Holds a tubular bumper off the front of a tracked mower. Two are used, side by side. The origin is the mounting plate's front face at mid-height; x is forward, z up.

- Mounting plate: 50 mm high, 8 mm thick, welded to this piece, bolted to a frame tube behind it.
- Nose tube: 42 mm diameter, running across at x 174, z −1.
- Lower tube: 45 mm diameter, running across at x 30, z −117.
- The frame tube's underside is at z −25. The space below it is free to x −30.
- Load: 3 kN rearward on either tube, all of it on one stay if the hit is off centre.
- Mud must not collect, and a lamp behind should shine past.

600 a year, outdoors.

All the joints lie in one upright plane, so a flat plate on edge does the job: 6 mm S355, laser-cut and welded.

A push on the nose tube is nearly in line with the mounting plate. One level bar, 54 mm deep, takes it at 3,000 / (54 × 6) = 9 MPa.

A push on the lower tube is harder. It acts 117 mm below the mount and gives 351 N m. On the 50 mm weld height that is about 140 MPa, under half the yield of S355. A leg 34 mm wide and a diagonal about 24 mm wide lead this load up to the bar.

The bar has no window, because of this load. The leg joins it by a neck only 10 mm wide, which acts much like a hinge, so the diagonal must hold the moment: 3,000 × 90 / 80 = 3.4 kN. The downward part of that, 2.0 kN, bends the bar. A window 122 mm long would save 130 g, but leave two bars, 12 and 19 mm deep. The 19 mm bar would take four fifths of the bending: 0.8 × 2,000 × 61 / 361 = 270 MPa, and with 60 MPa of compression about 330 MPa, hardly below the yield of 355 MPa. The whole bar takes nearly all of the push's moment at its root, 120 mm above the lower tube: 3,000 × 120 / 2,916 = 123 MPa, and with 9 MPa of compression about 130 MPa.

The window between leg, bar and diagonal lets light and mud through. Round saddles, 0.1 mm over the tubes, locate both tubes for welding. The leg's rear part reaches 16 mm back under the frame tube and stays 3 mm below it, so the bumper bolts up without touching there.

The model, in CadQuery:

```python
"""Bumper stay. A deep bar to the nose, a leg to the lower hoop, and a diagonal between them.

Drawn in the mower's coordinates: the brief's origin is at x = 672, z = 437.
"""

import cadquery as cq

RAIL = 50
RAIL_Z = 437
RAIL_TOP, RAIL_UNDER = RAIL_Z + RAIL / 2, RAIL_Z - RAIL / 2
FRAME_FRONT = 664
HOOP_D = 45
HOOP_X = 702
HOOP_FOOT = 320
NOSE_D = 42
NOSE = (846, 436)
STAY_T = 6
MOUNT_T = 8


def outline(corners):
    """A plate through corners (x, z), or (x, z, radius) where the corner is rounded."""
    plate = cq.Workplane("XZ").polyline([c[:2] for c in corners]).close().extrude(STAY_T / 2, both=True)
    for x, z, radius in [c for c in corners if len(c) > 2]:
        plate = plate.edges("|Y").edges(cq.selectors.NearestToPointSelector((x, 0, z))).fillet(radius)
    return plate


face, leg, bar = FRAME_FRONT + MOUNT_T, FRAME_FRONT - 16, RAIL_UNDER + 1

stay = outline([(face, RAIL_TOP + 5, 3), (NOSE[0] - 16, RAIL_TOP + 5, 8), NOSE, (NOSE[0] - 8, bar), (HOOP_X + 20, HOOP_FOOT + 8), (HOOP_X - 30, HOOP_FOOT + 4, 8),
                (leg, HOOP_FOOT + 28, 10), (leg, bar - 4, 3), (face, bar - 4)])
window = outline([(face + 10, bar, 4), (face + 10, HOOP_FOOT + 34, 4), (HOOP_X + 14, HOOP_FOOT + 34, 4), (NOSE[0] - 48, bar, 3)])
nose = cq.Workplane("XZ").moveTo(*NOSE).circle((NOSE_D + 0.1) / 2).extrude(STAY_T, both=True)
hoop = cq.Workplane("XZ").moveTo(HOOP_X, HOOP_FOOT).circle((HOOP_D + 0.1) / 2).extrude(STAY_T, both=True)

result = stay.cut(window).cut(nose).cut(hoop)
```
